A robot's base turns slightly more than a full circle, so its end stop has to move. Design the sliding piece between the turning pin and the buffers.

It slides in a straight trough, 40.3 mm wide. Heights count from the trough's floor, lengths from its middle. A cover plate lies from 40.3 to 53 mm up, with a slot 29 mm wide along the middle. The pin is 40 mm across, hangs from above and ends 65 mm up. The next cover is 103 mm up. Buffer tubes, 40 mm across with a 4 mm wall, lie on the floor with their ends at ±112 mm.

When the slider meets a tube, the pin pushing it must be 32 mm past the middle, on the same side. The tube then pushes back with up to 90 kN, once, in a crash. The trough gets wet. 100 a year.

The pin's leading side is at 32 + 20 = 52 mm when the slider touches the tube at 112 mm. Half the body plus half the finger must fill that 60 mm. I give the body 80 mm and the finger 40 mm.

The long body matters because the pin pushes high and the tube pushes low: 90 kN, some 57 mm apart, tries to tip the slider between floor and plate. The body is 40 × 40 mm, as big as the tube's end, and has 0.3 mm of play. Its rounded corners leave a flat 34 mm wide, so the tube overhangs that by 3 mm on each side, but its 4 mm wall still bears all round.

The finger is 28 mm wide for the slot and 46 mm high, which overlaps the pin by 21 mm. Its root carries 90 kN × 37 mm = 3.3 kN m on 28 × 40²/6 = 7,470 mm³, or about 440 MPa. That calls for quenched and tempered 42CrMo4. It is milled in one piece from flat bar and zinc-plated against the wet.

The model, in CadQuery:

```python
"""Stop dog. x runs along the trough; z = 0 is the top of the body, 40 mm above the trough's floor."""

import cadquery as cq

CRUSH_D = 40
DOG = (80, CRUSH_D, CRUSH_D)
DOG_FINGER = (40, 28, 46)

body = cq.Workplane("XY").rect(*DOG[:2]).extrude(-DOG[2]).edges("|Z").fillet(3)
finger = cq.Workplane("XY").rect(*DOG_FINGER[:2]).extrude(DOG_FINGER[2]).edges("|Z").fillet(3)

result = body.union(finger)
```
